Each of the four wing servos sits in a bay in the wing's white underside and needs a cover that lies flush and comes off for service.

Take the middle of the servo's length as y = 0, with y pointing aft, and the plane of its arm as x = 0, with x pointing away from the arm. The bay's opening reaches from x -7 to 39 and from y -23 to 23. Round it the wing has a recess for the cover, from x -15.3 to 44.3 and from y -27.3 to 27.3, with 4.3 mm corners and 1 to 1.1 mm deep. The wing has four bosses for 2.2 mm tapping screws, at x -11 and 40, y -23 and 23. The pushrod, a 2 mm wire at x -5.2, leaves the bay towards the rear and crosses the wing's surface somewhere aft of y = 0. On the right wing all of this is mirrored.

Air suction is under 3 N. It lives in sun, dust and wet grass. That makes 400 covers a year, and I'd like one part number.

One part number for both wings means a part that works either way up, so the cover is a flat plate with nothing on its faces. Turned over, it fits the mirrored bay.

I have it routed from 1 mm white ASA sheet with a 2 mm cutter, which also makes the holes. It isn't laser-cut, because ASA gives off hydrogen cyanide under a laser. ASA stands sunlight without paint, and under 3 N on four screws 1 mm is ample.

- The outline is 59 x 54 mm with 4 mm corners, which leaves 0.3 mm all round in the recess. That puts every screw 4 mm from the edges.
- The holes are 2.4 mm for the 2.2 mm screws.
- A slot 3.6 mm wide runs from the middle to the rear edge at x -5.2. It leaves 0.8 mm on each side of the wire. Because it is open at the edge, the cover comes off with the pushrod still connected.

CAD program (CadQuery, mm):

```python
"""Servo cover."""

import cadquery as cq

SIDES = (1, -1)  # left, right
PLAY = 0.2
COVER = 1
WIRE_BEND = 4
HORN = 2
LINK_OFFSET = WIRE_BEND + HORN / 2 + PLAY
WING_COVER = (-15, 44)
COVER_LENGTH = 54
COVER_MARGIN = 4


def grid(width, length, x=0, y=0):
    """The four corners of a hole pattern."""
    return [(x + a * width / 2, y + b * length / 2) for a in SIDES for b in SIDES]


def cover_holes(span):
    return grid(span[1] - span[0] - 2 * COVER_MARGIN, COVER_LENGTH - 2 * COVER_MARGIN, sum(span) / 2)


holes = cq.Workplane("XY").pushPoints(cover_holes(WING_COVER)).circle(1.2).extrude(COVER)

# the pushrod leaves here
slot = (
    cq.Workplane("XY")
    .moveTo(-LINK_OFFSET, COVER_LENGTH / 2)
    .slot2D(COVER_LENGTH, 3.6, 90)
    .extrude(COVER)
)

cover = (
    cq.Workplane("XY")
    .moveTo(sum(WING_COVER) / 2, 0)
    .rect(WING_COVER[1] - WING_COVER[0], COVER_LENGTH)
    .extrude(COVER)
    .edges("|Z")
    .fillet(COVER_MARGIN)
    .cut(holes)
    .cut(slot)
)

result = cover
```
